If a robot arm overruns its shoulder range, a striker under it hits one of two urethane buffers with about 2.6 kN; this part holds both buffers. Measure from the shoulder axis, x sideways, y to the rear, z from the flat seat. The seat offers M6 threads at x ±21, y 34.5, and 6 mm dowels at x ±31.5, y 34.5, standing 7.5 mm high.

Each buffer is 16 mm across and 16 long, with an M5 x 8 stud. Its axis lies at z 29.5 and crosses, at right angles and 52 mm from the shoulder, a line that points 32.5° rearward of sideways. Its foot stands 24 mm behind that line.

Keep clear of a gear that reaches y 26.5, a cable gland 27.5 mm across at x 0, y 55, the striker's underside at z 20.5 and the arm at z 40.5. 300 a year.

The blow is short but heavy, and the buffers' faces must stand at an exact angle to the shoulder. I mill the bracket in one piece from 6061 bar, so no joint lies between buffer and foot.

The foot is 18 mm thick and passes 2.5 mm under the striker. Two walls, 8 mm thick and 23 mm long, rise to 39 mm, 1.5 mm under the arm. Each has a through thread for the M5 stud. At a wall's root, 11.5 mm below the buffer's axis, 2.6 kN gives 29,900 N mm on 245 mm³, or 122 MPa; the alloy yields at about 275.

The dowels place the bracket and take the sideways force, while the M6 screws hold it down. The rear edge has a V-shaped throat with a 12 mm radius, which passes the gland with 0.6 mm to spare. A mark engraved on the centreline of the foot helps to set the arm straight.

CAD program (CadQuery, mm):

```python
"""Buffer bracket."""

import math
import cadquery as cq


def corners(dx, dy, x=0.0, y=0.0):
    return [(x - dx, y - dy), (x + dx, y - dy), (x + dx, y + dy), (x - dx, y + dy)]


X_RANGE = 120
STOP_MARGIN = 2  # degrees from the end of the shoulder's range to its stop
CLEAR = {2: 2.4, 2.5: 2.9, 3: 3.4, 4: 4.5, 5: 5.5, 6: 6.6}
LEAD_IN = 0.3
SHEET_T, BEND_R = 1.5, 1.5
TICK_W, TICK_DEPTH = 1, 0.3  # the engraved mark that helps to set the arm straight
BASE_W = 75
BASE_H = 105
LID_FRONT = 27.5
LID_TOP = BASE_H + SHEET_T
BUFFER_R = 52
BUFFER_Z = 136
BUFFER_L = 16
BUFFER_STUD = 5
BUFFER_LAG = 0.5
STRIKER_SQ = 16
BUFFER_ANGLE = X_RANGE + STOP_MARGIN + BUFFER_LAG - 90
ANVIL_FACE, ANVIL_T, ANVIL_SPAN, ANVIL_H, ANVIL_FOOT_T, ANVIL_THROAT_R = STRIKER_SQ / 2 + BUFFER_L, 8, (38, 61), 39, 18, 12  # the two walls, then the foot's thickness and the throat's radius
ANVIL_SCREWS, ANVIL_DOWELS, ANVIL_DOWEL = [(-21, 34.5), (21, 34.5)], [(-31.5, 34.5), (31.5, 34.5)], (6, 16, 7)  # dowel: diameter, length, depth in the deck, whose top lies 1.5 mm below the seat


def beside_link(along, across, side=1):
    """A point of the plan, measured from the link's axis as the striker meets the right or the left buffer."""
    a = math.radians(BUFFER_ANGLE)
    x = along * math.cos(a) - across * math.sin(a)
    y = along * math.sin(a) + across * math.cos(a)
    return side * x, y


ANVIL_BACK = ANVIL_FACE + ANVIL_T
ANVIL_THROAT = ANVIL_BACK / math.cos(math.radians(BUFFER_ANGLE))
ANVIL_TICK = (0, LID_FRONT + 2), (0, ANVIL_THROAT + 3)


def anvil_foot():
    """A bar across the deck, whose throat passes round the harness gland."""
    side = [(BASE_W / 2, LID_FRONT), beside_link(ANVIL_SPAN[1], ANVIL_FACE), beside_link(ANVIL_SPAN[1], ANVIL_BACK)]
    return (
        cq.Workplane("XY")
        .polyline(side + [(0, ANVIL_THROAT)] + [(-x, y) for x, y in side[::-1]])
        .close()
        .extrude(ANVIL_FOOT_T)
        .edges("|Z and <Y")
        .fillet(BEND_R)
        .edges(cq.selectors.NearestToPointSelector((0, ANVIL_THROAT, ANVIL_FOOT_T / 2)))
        .fillet(ANVIL_THROAT_R)
    )


def anvil_wall(side):
    """The wall that carries the right or the left buffer, with the hole for its stud."""
    outline = corners((ANVIL_SPAN[1] - ANVIL_SPAN[0]) / 2, ANVIL_T / 2, sum(ANVIL_SPAN) / 2, ANVIL_FACE + ANVIL_T / 2)
    seat = cq.Plane(
        origin=(*beside_link(BUFFER_R, ANVIL_FACE, side), BUFFER_Z - LID_TOP),
        xDir=(0, 0, 1),
        normal=(*beside_link(0, -1, side), 0),
    )
    stud = cq.Workplane(seat).circle(BUFFER_STUD / 2).extrude(-ANVIL_T)
    return (
        cq.Workplane("XY", origin=(0, 0, ANVIL_FOOT_T))
        .polyline([beside_link(*corner, side) for corner in outline])
        .close()
        .extrude(ANVIL_H - ANVIL_FOOT_T)
        .cut(stud)
    )


screws = cq.Workplane("XY").pushPoints(ANVIL_SCREWS).circle(CLEAR[6] / 2).extrude(ANVIL_FOOT_T)

# dowel holes, with a lead-in chamfer at the seat
dowels = cq.Workplane("XY").pushPoints(ANVIL_DOWELS).circle(ANVIL_DOWEL[0] / 2).extrude(ANVIL_FOOT_T)
lead_in = (
    cq.Workplane("XY")
    .pushPoints(ANVIL_DOWELS)
    .circle(ANVIL_DOWEL[0] / 2 + LEAD_IN)
    .extrude(LEAD_IN, taper=45)
)

# an engraved mark on the foot
(_, tick_start), (_, tick_end) = ANVIL_TICK
tick = (
    cq.Workplane("XY", origin=(0, (tick_start + tick_end) / 2, ANVIL_FOOT_T))
    .slot2D(tick_end - tick_start + TICK_W, TICK_W, 90)
    .extrude(-TICK_DEPTH)
)

result = (
    anvil_foot()
    .union(anvil_wall(1))
    .union(anvil_wall(-1))
    .cut(screws)
    .cut(dowels)
    .cut(lead_in)
    .cut(tick)
)
```
